One piece serves as bottom and, turned over, as top of a robot's scissor lift. Datum: middle of its outer face; y rearward, z inward.

- Pivots at z 33: fixed at y −150, sliding from y 21.7 to 140.2, which must end the rise. Rollers, 18 mm in diameter, run at x ±110 to ±117; their 25 mm flanges lie outside that.
- Lowered, the outer faces are 142 mm apart. The 250 N box and its bumps must then bypass the pivots.
- Below: M6 posts (±95, ±140); motor bracket, M5 (±22, −62); switches, M3 (61 and 75, at y 12.7 and 149.2); bearing beam, 228 mm wide, M6 at y −22, z 16 and 33, pushing up to 2.7 kN along y if the lift jams; the lead screw's nut, whose two feet slide on the floor at x ±42 to ±52, from y 38 to 164, and keep it from turning.
- Above: M6 (±95, ±110); room for 8 mm nuts at (±35 and ±95, 161).
- M4 cable clips on one side (y, z): −100, 12; −132, 43; −2, 24; 161, 31.
- 2,000 a year.

Pivots on two sides and a flat face for bolts make a channel, bent from 3 mm aluminium 5052. It is 340 mm long and 228 mm wide inside, so the beam fits between its walls and the rollers' flanges run outside them.

The walls are 51 mm high. At their ends, ears 30 mm long rise to 71 mm. Two frames face to face then meet ear on ear at 142 mm, and the lowered box stands on metal rather than on pins.

Each wall has an 18.3 mm hole for the fixed roller and a slot of that width for the sliding one. The slot's front end is the lift's upper stop; its rear end leaves 1 mm spare.

The beam's 2.7 kN pulls each wall with 1,350 N. Through its two screw holes, (51 − 13.2) × 3 mm² are left: 12 MPa.

All holes for both positions are cut in every piece, so there is only one kind to stock. Windows in the floor save weight, and leave a strip 18 mm wide on each side for the nut's feet.

CAD program (CadQuery, mm):

```python
"""Lift frame. A channel that serves below and, turned over, above: a pivot hole, a roller slot and two ears in each wall."""

import math
import cadquery as cq

FAR = 700  # reach of cutting bodies
CLEAR = {3: 3.4, 4: 4.5, 5: 5.5, 6: 6.6}  # clearance holes by screw size
CLINCH = {4: (5.4, 7.9, 2), 5: (6.4, 8.7, 2), 6: (8.7, 11, 4)}  # self-clinching nuts: hole, body, height
NUT_ROOM = 9  # hole that passes the body of an M4 clinch nut
LIFT_TRAVEL = 170
SHEET_T, BEND_R = 3, 3
LIFT_Z, FLOOR_Z = 287, 429  # outer faces of the two lift frames
FRAME_X, FRAME_L, FRAME_H, PIVOT_H = 114, 340, 51, 33  # inside half width, length, wall height, pivot height
FRAME_WINDOWS = [(0, 80, 72, 140), (0, -128, 64, 60)] + [(x, 75, 32, 96) for x in (-70, 70)] + [(x, -83, 44, 84) for x in (-63, 63)]
REST_L, REST_H, SLOT_SPARE = 30, (FLOOR_Z - LIFT_Z) / 2, 1  # the lowered frames rest on each other's ears, which unloads the pivots
SCISSOR_L = 300
FIXED_Y = -150
LOW_PIVOT_Z, TOP_PIVOT_Z = LIFT_Z + PIVOT_H, FLOOR_Z - PIVOT_H
SCISSOR_ANGLE = math.degrees(math.asin((TOP_PIVOT_Z - LOW_PIVOT_Z) / SCISSOR_L))
SLIDE_Y = FIXED_Y + SCISSOR_L * math.cos(math.radians(SCISSOR_ANGLE))
RAISED_Y = FIXED_Y + math.sqrt(SCISSOR_L**2 - (TOP_PIVOT_Z - LOW_PIVOT_Z + LIFT_TRAVEL) ** 2)
ROLLER_D = 18
ROLLER_PLAY = 0.3
LIFT_POSTS = (190, 280)
BOX_BOLTS = (190, 220)
CARRIAGE_T = 20
BEAM_Y = -32
BEAM_T = 20
BEAM_SCREWS_Z = (-17, 0)
LIFT_BRACKET_SCREWS = [(-22, -62), (22, -62)]
LIMIT_X = 68
LIMIT_SCREW_X = 7
LIMIT_AHEAD = 1
LOW_CLIP, TOP_CLIPS = (-100, 12, 190), [(-132, 43, 190), (-2, 24, 0), (161, 31, 0)]  # on the frames' walls: y, height, angle
BAY_SCREWS = [(x, 161) for x in (-95, -35, 35, 95)]
SIDES = (-1, 1)


def grid(dx, dy, x=0, y=0):
    return [(x + i * dx / 2, y + j * dy / 2) for i in SIDES for j in SIDES]


LIMIT_Y = [y + s * (CARRIAGE_T / 2 - LIMIT_AHEAD) for s, y in zip(SIDES, (RAISED_Y, SLIDE_Y))]
LIMIT_SCREW_AT = [(LIMIT_X + s * LIMIT_SCREW_X, y) for y in LIMIT_Y for s in SIDES]
BEAM_MID = BEAM_Y + BEAM_T / 2

# bent channel
inside = (
    cq.Workplane("XY", origin=(0, 0, SHEET_T))
    .box(2 * FRAME_X, FRAME_L, REST_H, centered=(True, True, False))
    .edges("|Y and <Z")
    .fillet(BEND_R)
)
frame = (
    cq.Workplane("XY")
    .box(2 * (FRAME_X + SHEET_T), FRAME_L, REST_H, centered=(True, True, False))
    .edges("|Y and <Z")
    .fillet(BEND_R + SHEET_T)
    .cut(inside)
)

# walls: lowered between the ears, then pivot, roller slot, beam screws and clips
y = FRAME_L / 2 - REST_L
between_ears = (
    cq.Workplane("XY", origin=(0, 0, FRAME_H))
    .box(2 * FAR, 2 * y, REST_H, centered=(True, True, False))
    .edges("|X and <Z")
    .fillet(8)
)
roller_hole = ROLLER_D + ROLLER_PLAY
wall_holes = (
    cq.Workplane("YZ")
    .pushPoints([(FIXED_Y, PIVOT_H)])
    .circle(roller_hole / 2)
    .pushPoints([((RAISED_Y + SLIDE_Y + SLOT_SPARE) / 2, PIVOT_H)])
    .slot2D(SLIDE_Y + SLOT_SPARE - RAISED_Y - ROLLER_PLAY + roller_hole, roller_hole)
    .pushPoints([(BEAM_MID, PIVOT_H + z) for z in BEAM_SCREWS_Z])
    .circle(CLEAR[6] / 2)
    .pushPoints([q[:2] for q in (LOW_CLIP, *TOP_CLIPS)])
    .circle(2)
    .extrude(FAR, both=True)
)
frame = frame.cut(between_ears).cut(wall_holes)

# floor: windows and screw holes
for wx, wy, w, l in FRAME_WINDOWS:
    window = cq.Workplane("XY").center(wx, wy).rect(w, l).extrude(SHEET_T).edges("|Z").fillet(10)
    frame = frame.cut(window)

nuts = [(grid(*BOX_BOLTS), CLINCH[6][0]), (LIFT_BRACKET_SCREWS, CLINCH[5][0]), (BAY_SCREWS, NUT_ROOM)]
for places, d in nuts + [(grid(*LIFT_POSTS), CLEAR[6]), (LIMIT_SCREW_AT, 3)]:
    frame = frame.cut(cq.Workplane("XY").pushPoints(places).circle(d / 2).extrude(SHEET_T))

result = frame
```
